- Turns two hook arms that lift a pallet, through 88°, on a robot gripper where mass counts.
- Datum: the gripper's centre plane; positions along the shaft, mm.
- Two PTFE-lined bushes for 25 mm shafts: from 150.5 to 170.5 on both sides.
- A crank at 115 and two arms, with outer faces at 334 and −356, each clamped by a keyless sleeve for 25 h8.
- Set collars with 25 mm bores, inside the bushes.
- Crank: up to 67 N·m, and 750 N across the shaft.
- Arms: 86 N each, 255 outward of the shaft, or 172 N on one if the pallet rests on two corners. Toes hang 490 below the shaft and should stay level within a few mm.
- Dust; 120 a year.

Clamping sleeves and bushes both want a plain 25 mm cylinder, so the shaft has no steps or keyways. It is drawn, heat-treated 42CrMo4 tube, faced at 690 mm, ground centreless and phosphated against rust. The ground size is 24.97 mm: within h8 for the sleeves, and free in the bushes once coated.

The 17.4 mm bore takes out nearly half the mass of a solid bar and under a quarter of its stiffness. The worst overhang is 178 mm: 172 N there makes 31 N·m, or 26 N/mm². The 750 N at the crank makes about as much between the bushes. The crank's 67 N·m adds 29 N/mm² of shear.

Twist matters more, since one arm is 456 mm from the crank. With 172 × 0.255 = 44 N·m in that length the shaft winds up by 0.5°, which lowers the toe by about 2 mm. Chamfered ends let bushes and sleeves slide on.

CAD program (FreeCAD, mm):

```python
"""Hook shaft, along z: z = 0 is its end at -356, and z = 356 the gripper's centre plane."""

import FreeCAD as App
import Part
from FreeCAD import Vector

LEAD_IN = 0.5
SHAFT_D = 25
HOOK_SHAFT_L = 690
HOOK_SHAFT_BORE = 17.4
HOOK_SHAFT_D = SHAFT_D - 0.03  # once phosphated it runs in ISO 3547 bushes, and is h8 for the locking assemblies


def spun(profile):
    """A turned piece from its (radius, height) outline."""
    points = [Vector(r, 0, z) for r, z in profile]
    outline = Part.makePolygon(points + points[:1])
    return Part.Face(outline).revolve(Vector(0, 0, 0), Vector(0, 0, 1), 360)


HOOK_SHAFT_PROFILE = [(HOOK_SHAFT_BORE / 2, 0), (HOOK_SHAFT_D / 2 - LEAD_IN, 0), (HOOK_SHAFT_D / 2, LEAD_IN), (HOOK_SHAFT_D / 2, HOOK_SHAFT_L - LEAD_IN), (HOOK_SHAFT_D / 2 - LEAD_IN, HOOK_SHAFT_L), (HOOK_SHAFT_BORE / 2, HOOK_SHAFT_L)]


def make_hook_shaft():
    return spun(HOOK_SHAFT_PROFILE)


result = make_hook_shaft()
Part.show(result)
```
